Show how far a turbine's spear valve is open, by moving along a fixed scale as the spear slides 100 mm. With heights taken from the spear's axis, the sliding crosshead offers a level seat 10 mm across at 41 mm, with an M6 thread 11 mm deep, and the scale's face lies at 103 mm; the piece goes in from above, through a slot 10 mm wide and 114 mm long in the scale and the casting under it, and the scale's marks are 1 mm wide and begin 6.5 mm from the slot's middle. It meets nothing worse than a chance knock in a damp power house, and 20 are needed a year.

An upright pin is enough, since it only has to ride with the crosshead and be seen above the scale. I turn it from C45 and paint it against the damp.

The stem is 8 mm thick, which leaves 1 mm on each side in the slot and 3 mm at each end of the travel. It stands 78 mm high, so its tip is 16 mm above the scale. The last 5 mm taper to 1 mm, the width of a mark.

Below the stem is an M6 tail 9 mm long, relieved for 2 mm under the shoulder so that the shoulder sits flat. To tighten it, the top 12 mm has two flats 6 mm apart. They start 4 mm above the scale, where a spanner reaches them.

CAD program (build123d, mm):

```python
"""Pointer; z = 0 is its shoulder, on the crosshead's seat 41 above the spear's axis, and z points up."""

from build123d import *

CUT = Mode.SUBTRACT
SIDES = (-1, 1)
POINTER_TAIL = 9
POINTER_RELIEF = 2
POINTER_D, POINTER_L, POINTER_TIP_L, POINTER_FLATS, POINTER_FLAT_L = 8, 78, 5, 6, 12
TICK_W = 1
CHAMFER = 1


def turned(profile, at=Plane.XY, mode=Mode.ADD):
    """Revolves corners (radius, z) or (radius, z, fillet) about the plane's z."""
    with BuildSketch(Plane(at.origin, x_dir=at.x_dir, z_dir=-at.y_dir)) as half:
        add(outline(profile))
    revolve(half.sketch, Axis(at.origin, at.z_dir), mode=mode)


def outline(points):
    """A face with corners (x, y) or (x, y, fillet)."""
    with BuildSketch() as face:
        flat = [p[:2] for p in points]
        turning = sum(a[0] * b[1] - a[1] * b[0] for a, b in zip(flat, flat[1:] + flat[:1]))
        Polygon(*(flat if turning > 0 else flat[::-1]), align=None)
        for point in points:
            if len(point) == 3:
                fillet(face.vertices().sort_by_distance((*point[:2], 0))[0], point[2])
    return face.sketch


def plate(points, z0, z1, at=Plane.XY, mode=Mode.ADD):
    extrude(at.offset(z0) * outline(points), z1 - z0, dir=at.z_dir, mode=mode)


def block(x0, x1, y0, y1, z0, z1, at=Plane.XY, mode=Mode.ADD, r=0):
    plate([(x, y, r) if r else (x, y) for x, y in ((x0, y0), (x1, y0), (x1, y1), (x0, y1))], z0, z1, at, mode)


def shaft_profile(start, steps, edge=CHAMFER, root=0):
    """From start through steps (diameter, end), chamfered at both ends; with root, each shoulder has a fillet of up to that size, and a broken edge."""
    first, (last, end) = steps[0][0], steps[-1]
    profile = [(0, start), (first / 2 - edge, start), (first / 2, start + edge)]
    for (d, z), (next_d, _) in zip(steps, steps[1:]):
        low, high, way = min(d, next_d) / 2, max(d, next_d) / 2, 1 if next_d > d else -1
        ease = min(root, round((high - low) / 3, 1))
        broken = min(ease, CHAMFER)
        profile += ([(low, z, ease), (high - broken, z), (high, z + way * broken)] if ease else [(low, z), (high, z)])[::way]
    return profile + [(last / 2, end - edge), (last / 2 - edge, end), (0, end)]


def flats(across, z0, z1):
    for side in SIDES:
        block(side * across / 2, side * across, -across, across, z0, z1, mode=CUT)


with BuildPart() as pointer:
    stem = shaft_profile(-POINTER_TAIL, [(6, -POINTER_RELIEF), (4.4, 0), (POINTER_D, POINTER_L)], 0.6)
    turned([*stem[:-3], (POINTER_D / 2, POINTER_L - POINTER_TIP_L), (TICK_W / 2, POINTER_L), (0, POINTER_L)])
    flats(POINTER_FLATS, POINTER_L - POINTER_FLAT_L, POINTER_L)

result = pointer.part
```
